The roof of a test cabinet is closed by removable covers, two abreast. This one fills an end bay. It keeps out dust and hands; nobody walks on it.

- Bay: 286 mm from a cross rail to the next cover. Across, 785 mm from the side rail's inner face to the cabinet's centre line, where a 3 mm seam, shared with the opposite cover, takes shims.
- The top is flush with the rails, which are 40 mm high.
- A beam under the seam has its top 40 mm below the roof's.
- Side rail: M5 threads 20 mm below the top, 61 and 224 mm from the cross rail. The seam is screwed at the same places.
- No screw may show outside; 120 a year.

Hidden screws mean fixing through the sides from below, so the cover becomes a tray with its rims down. It is laser cut from 1.5 mm DC01, folded and powder coated; 120 a year justify no die.

All four rims are 40 mm deep. That brings the inner rim down onto the beam, which carries the seam, and the rims stiffen the thin top. The corners stay unwelded; that stops hands, and sealant in them stops dust.

The tray is 783.5 × 283 mm. It lies against the side rail, where the screws pull it tight, and leaves half of the 3 mm seam at the other side. Lengthwise it has 3 mm of room for coating and folding errors. Each side rim has two 5.5 mm holes, 20 mm below the top and 60 mm from the ends, so the tray also fits turned round.

Folded metal alone wouldn't keep out dust here. Gaps of 1 mm at the cross rail and 2 mm at the next cover run along its ends with nothing under them, and each corner is folded with a hole 3 mm square. The seam has the beam under it, but its ends open into both gaps. So the drawing calls for polyurethane sealant in all four corners, filled from inside after coating and wiped flush outside, and for a bead of it along both end gaps and the seam, laid from above once the covers are screwed down. Silicone is ruled out, as its vapour can foul the electrical contacts in the cabinet. The bead is cut when a cover has to come off.

CAD program (CadQuery, mm):

```python
"""Roof tray end. The origin is in the middle of its top; x runs across the cabinet, y along the bay, and the rims point down."""

import cadquery as cq

FRAME = 810
SHEET = 1.5
GAP = 3
CLEARANCE = {3: 3.4, 4: 4.5, 5: 5.5, 6: 6.6, 8: 9, 10: 11, 12: 13.5}
POST = 40
ROOF_RAIL_W = 25
HOOD_LINE = 600
ROOF_HALF = FRAME - ROOF_RAIL_W
ROOF_SEAM, ROOF_DEPTH, ROOF_SCREW_IN = 290, POST, 60
ROOF_TRAY_W = ROOF_HALF - GAP / 2


def size(span):
    return span[1] - span[0]


def channel(plane, w, depth, run, t=SHEET):
    """A sheet with its face on z = 0 and a flange folded down at each side, w wide over the flanges."""
    x, r = w / 2, 2 * t
    return (
        cq.Workplane(plane)
        .moveTo(-x, -depth)
        .vLineTo(-r)
        .tangentArcPoint((r, r))
        .hLineTo(x - r)
        .tangentArcPoint((r, -r))
        .vLineTo(-depth)
        .hLine(-t)
        .vLineTo(-r)
        .tangentArcPoint((-t, t))
        .hLineTo(r - x)
        .tangentArcPoint((-t, -t))
        .vLineTo(-depth)
        .close()
        .extrude(run / 2, both=True)
    )


def tray(w, h, depth):
    """A folded tray with its face on z = 0 and open corners."""
    return channel("XZ", w, depth, h - 4 * SHEET).union(channel("YZ", h, depth, w - 4 * SHEET))


ROOF_TRAYS = [(-HOOD_LINE + ROOF_RAIL_W + 1, -ROOF_SEAM - 1), (1 - ROOF_SEAM, ROOF_SEAM - 1), (ROOF_SEAM + 1, HOOD_LINE - ROOF_RAIL_W - 1)]
length = size(ROOF_TRAYS[0])

screw_holes = (
    cq.Workplane("YZ", origin=(0, 0, -POST / 2))
    .rarray(length - 2 * ROOF_SCREW_IN, 1, 2, 1)
    .circle(CLEARANCE[5] / 2)
    .extrude(ROOF_TRAY_W / 2 + 1, both=True)
)

# its open corners are filled with polyurethane sealant after coating
result = tray(ROOF_TRAY_W, length, ROOF_DEPTH).cut(screw_holes)
```
